To close a small glovebox airlock, a bar behind the lid hooks onto two of these parts, which face each other across a stainless seat ring of 150 mm bore, 176 mm outside and 15 mm thick. Behind the sealing face the lid's spigot fills the bore to a depth of 4 mm, the bar bears at 12.5 mm with its ends reaching 72 mm from the axis, and tools on a tray 120 mm wide must pass between the pair. A hand's 50 N on the lid's knob, 31.5 mm from the axis of its M12 thread, pulls with 1.6 N m / (0.2 x 12 mm) = 660 N, half on each part; the lock is pumped to 0.1 mbar and must not leak here, and 240 are needed a year.

A plain round pin does this job: 304 bright bar, 8 mm across and 23 long, faced and chamfered on the lathe.

Between the lid's spigot at 4 mm and the bar at 12.5 there is 8.5 mm, so a pin of 8 touches the bar and clears the spigot by 0.5. Of its length, 13 mm fills the ring's wall and 10 stands in the bore. The tips are then 130 mm apart, which lets a load as wide as the tray through with 5 mm on each side, and the bar still overlaps each pin by 7.

The bar pulls about 6.5 mm from the ring's wall: 330 N x 6.5 mm / 50 mm³ = 43 MPa, which 304 bears easily.

The pin's hole goes right through the vacuum wall. The outer end therefore finishes level with the ring, where a weld round it closes the hole, and the 0.5 mm chamfer gives that weld a groove.

The model, in build123d:

```python
"""Lid pin."""

from build123d import *

UP = (0, 0, 1)
RIGHT = (1, 0, 0)
BACK = (0, 1, 0)
LID_PIN = (8, 23)


def at(point, way=UP, across=None):
    """A place whose z axis points along way, and whose x axis along across."""
    if across is None:
        across = BACK if abs(Vector(way).normalized().X) > 0.9 else RIGHT
    way = Vector(way).normalized()
    return Location(Plane(point, Vector(across) - way * way.dot(Vector(across)), way))


def rod(d, length, start=(0, 0, 0), way=UP, mode=Mode.ADD):
    with Locations(at(start, way)):
        Cylinder(d / 2, length, align=(Align.CENTER, Align.CENTER, Align.MIN), mode=mode)


def dowel(d, length, edge):
    with BuildPart() as pin:
        rod(d, length)
        chamfer(pin.edges().filter_by(GeomType.CIRCLE), edge)
    return pin.part


result = dowel(*LID_PIN, 0.5)
```
